We need a fixed but adjustable catch that ends the forward stroke of a hollow air piston and so sets a swivel unit's middle angle. The datum is the floor of the piston's bore. The piston's 2 mm rear wall has a 3.2 mm eye, and the catch must stop the wall's inner face 12.5 mm in front of the floor, adjustable by 0.3 mm either way from outside. Behind the floor is an aluminium end wall 4.5 mm thick with an M3 thread, then a 1 mm sealing washer and a 1.5 mm thin nut. The catch goes in from the front, through the piston's 5.5 mm hollow. Air pushes with up to 123 N, and the 10 g piston may arrive at 0.45 m/s. Plan for 1,200 pieces a year.

The catch is a long M3 screw with a head 5 mm across, which passes the 5.5 mm hollow but not the 3.2 mm eye. The head is 2.5 mm thick and has a 2 mm hexagon socket for screwing it in from the front.

Once the piston is closed, only the other end can be reached. It stands 1 mm out of the nut and has a slot 0.5 mm wide. One turn moves the stop by 0.5 mm. The length under the head is therefore 12.5 + 4.5 + 1 + 1.5 + 1 = 20.5 mm, of which the last 9.5 mm are threaded.

The shock decides the material. With a stiffness of about 1.2 × 10⁸ N/m, a 10 g piston at 0.45 m/s gives some 490 N, or 110 MPa in the thread's core. Tempered 42CrMo4 bears that for many cycles. The threaded end is turned first, while the bar behind it is still thick and stiff.

CAD program (CadQuery, mm):

```python
"""Middle adjuster. Z runs to the rear from the head's underside, which stands 12.5 mm in front of the bore's floor."""

from math import cos, radians, sin, tan
import cadquery as cq

LEAD_IN = 0.3
ADJUSTER_HEAD_D = 5
ADJUSTER_HEAD_T = 2.5
ADJUSTER_L = 20.5
ADJUSTER_KEY, ADJUSTER_KEY_DEPTH = 2, 1.3
ADJUSTER_SLOT_W = 0.5
ADJUSTER_SLOT_DEPTH = 0.8
POINT_ANGLE = 118


def half_section(points):
    """The sketch of a turned shape about Z, from (diameter, z) corners."""
    return cq.Workplane("XZ").polyline([(d / 2, z) for d, z in points]).close()


def adjuster_outline():
    """The head ends the stop piston's stroke. It is screwed in by its socket, and set from outside by its slot."""
    return [(ADJUSTER_HEAD_D, -ADJUSTER_HEAD_T), (ADJUSTER_HEAD_D, 0), (3, 0), (3, ADJUSTER_L - LEAD_IN), (3 - 2 * LEAD_IN, ADJUSTER_L)]


def hexagon(z, flats, high):
    corner = flats / 2 / cos(radians(30))
    points = [(corner * cos(radians(a)), corner * sin(radians(a))) for a in range(0, 360, 60)]
    return cq.Workplane("XY", origin=(0, 0, z)).polyline(points).close().extrude(high)


part = half_section([(0, -ADJUSTER_HEAD_T), *adjuster_outline(), (0, ADJUSTER_L)]).revolve(360, (0, 0), (0, 1))

slot = cq.Workplane("XY", origin=(0, 0, ADJUSTER_L)).box(ADJUSTER_HEAD_D, ADJUSTER_SLOT_W, 2 * ADJUSTER_SLOT_DEPTH)

key_hole_end = -ADJUSTER_HEAD_T + ADJUSTER_KEY_DEPTH + 0.3
key_hole = half_section([
    (0, -ADJUSTER_HEAD_T),
    (ADJUSTER_KEY, -ADJUSTER_HEAD_T),
    (ADJUSTER_KEY, key_hole_end),
    (0, key_hole_end + ADJUSTER_KEY / 2 / tan(radians(POINT_ANGLE / 2))),
]).revolve(360, (0, 0), (0, 1))

result = part.cut(slot).cut(key_hole).cut(hexagon(-ADJUSTER_HEAD_T, ADJUSTER_KEY, ADJUSTER_KEY_DEPTH))
```
